We need the arm that carries one driven wheel of an indoor robot, 2,000 a year, the same part left and right. Positions are ahead of and above the pivot, at rest, in mm.
- Pivot: 10 mm pin in two flanged bushes (10 × 12 × 10, flange 1), between fork cheeks 32.8 apart.
- Axle: 15 mm, at (131.6, 31.3), put in from below. Its shoulder bears on the arm's side, 15 from the arm's middle. A plate clamps it from below on a flat 6.5 from its centre, with two M6 screws 17 either side.
- Spring: 26 across, vertical, lower end at (74.6, 32.3), 172 N.
- Fixed 10 mm pin at (38.3, 12.1), which must stop the arm 4.5 degrees down.
- Rubber buffer, 15 across, face at (140, 65.3), which must stop it 4.5 degrees up.

Worst load is 320 N upward at the tyre, 60 outboard of the arm's middle. Floors are damp.

The axle sits higher than the pivot, so the arm is a straight bar that slopes 17 degrees. It is sawn from 6061-T6, 30 mm wide and 28 high, and milled. Bar 30 wide plus two 1 mm flanges leaves 0.8 mm in the fork.

The axle lies in a slot 15.1 mm wide, open downward, so the wheel drops out when the clamp is undone. The slot is set 8.5 mm below the bar's middle. That puts the axle's flat 1 mm below the underside, so the clamp presses on the axle and not on the arm.

The fixed pin passes a 17 mm hole, whose edge ends the droop. The spring sits in a 27 mm pocket with a level floor, and the nose is cut level to meet the buffer; both are milled with the bar tilted.

The hole leaves two bridges 5.5 mm high. The wheel's twist, 320 × 0.06 = 19 N m, puts about 850 N sideways on each, or roughly 9 MPa in bending.

CAD program (build123d, mm):

```python
"""Swing arm."""

import math
from functools import cache
from build123d import *

SKIRT_Z = 112
PLATE_T = 6
PLATE_Z = SKIRT_Z + PLATE_T
AXLE_Y = -5
WHEEL_D = 140
AXLE_Z = WHEEL_D / 2
ARM_W = 30
ARM_H = 28
ARM_TAIL = 12
ARM_NOSE = 166
ARM_REACH, ARM_DROP, ARM_SLOPE, ARM_SWING = 135, 8.5, 17, 4.5
AXLE_AT = Vector(ARM_REACH, -ARM_DROP).rotate(Axis.Z, ARM_SLOPE)
PIVOT_Y, PIVOT_Z = AXLE_Y + AXLE_AT.X, AXLE_Z - AXLE_AT.Y  # low and far behind the axle: traction changes the wheel's load by only 0.29 of itself
BUFFER_AT = 140
BUFFER_D = 15
BUFFER_H = 8
DROOP_AT = 40
DROOP_HOLE = 17
BUSH_SEAT = 12
CLAMP_SCREW = 17
CLAMP_THREAD = 14
CLAMP_DRILLED = 17
SPRING_Y = 52
SPRING_D = 26
SPRING_FITTED = 66
BRIDGE_H = 19
SPRING_Z = PLATE_Z + BRIDGE_H - SPRING_FITTED
AXLE_D = 15
SIDES = (1, -1)
CUT, LOW = Mode.SUBTRACT, (Align.CENTER, Align.CENTER, Align.MIN)


def tan(angle):
    return math.tan(math.radians(angle))


def block(x0, x1, y0, y1, z0, z1, mode=Mode.ADD):
    with Locations(((x0 + x1) / 2, (y0 + y1) / 2, (z0 + z1) / 2)):
        Box(abs(x1 - x0), abs(y1 - y0), abs(z1 - z0), mode=mode)


def pierce(plane, d, spots, reach=6):
    with BuildSketch(plane) as holes:
        with Locations(*spots):
            Circle(d / 2)
    extrude(holes.sketch, amount=reach, both=True, mode=CUT)


def window(plane, size, radius, spots=((0, 0),), reach=6):
    """Rounded openings; without a radius, slots."""
    with BuildSketch(plane) as openings:
        with Locations(*spots):
            if radius:
                RectangleRounded(*size[:2], radius)
            else:
                SlotOverall(max(size), min(size), rotation=90 * (size[1] > size[0]))
    extrude(openings.sketch, amount=reach, both=True, mode=CUT)


def boss(spots, d, z0, z1, draft=0, mode=Mode.ADD):
    """Round bosses or holes, d across at z0, that narrow toward z1 by the draft."""
    ends = d / 2, d / 2 - abs(z1 - z0) * tan(draft)
    with Locations(*[(x, y, min(z0, z1)) for x, y in spots]):
        if draft:
            Cone(*(ends if z1 > z0 else ends[::-1]), abs(z1 - z0), align=LOW, mode=mode)
        else:
            Cylinder(d / 2, abs(z1 - z0), align=LOW, mode=mode)


HERE = [(0, 0)]
CLAMP_SCREWS = [(0, ARM_REACH + s * CLAMP_SCREW) for s in SIDES]
AXLE_SLOT = AXLE_D + 0.1
ARM_LEVEL = Plane.XY.rotated((-ARM_SLOPE, 0, 0))  # level when the arm is at rest
SPRING_AT, SPRING_SEAT = PIVOT_Y - SPRING_Y, SPRING_Z - PIVOT_Z
NOSE_TOP = Vector(BUFFER_AT + BUFFER_D / 2, SKIRT_Z - BUFFER_H - PIVOT_Z).rotate(Axis.Z, -ARM_SWING).Y


@cache
def make_swing_arm():
    """Leading arm about its pivot, with the axle's saddle, the spring's seat and a flat for the buffer"""
    with BuildPart() as arm:
        block(-ARM_W / 2, ARM_W / 2, -ARM_TAIL, ARM_NOSE, -ARM_H / 2, ARM_H / 2)
        pierce(Plane.YZ, BUSH_SEAT, HERE, ARM_W)
        chamfer(arm.edges().filter_by(GeomType.CIRCLE), 0.5)
        pierce(Plane.YZ, DROOP_HOLE, [(DROOP_AT, 0)], ARM_W)
        window(Plane.YZ, (AXLE_SLOT, AXLE_SLOT + ARM_H), None, [(ARM_REACH, -ARM_DROP - ARM_H / 2)], ARM_W)
        boss(CLAMP_SCREWS, 6, -ARM_H / 2, CLAMP_THREAD - ARM_H / 2, mode=CUT)
        boss(CLAMP_SCREWS, 5, -ARM_H / 2, CLAMP_DRILLED - ARM_H / 2, mode=CUT)
        pierce(ARM_LEVEL.offset(SPRING_SEAT + ARM_H), SPRING_D + 1, [(0, SPRING_AT)], ARM_H)
        split(bisect_by=ARM_LEVEL.offset(NOSE_TOP), keep=Keep.BOTTOM)
    return arm.part


result = make_swing_arm()
```
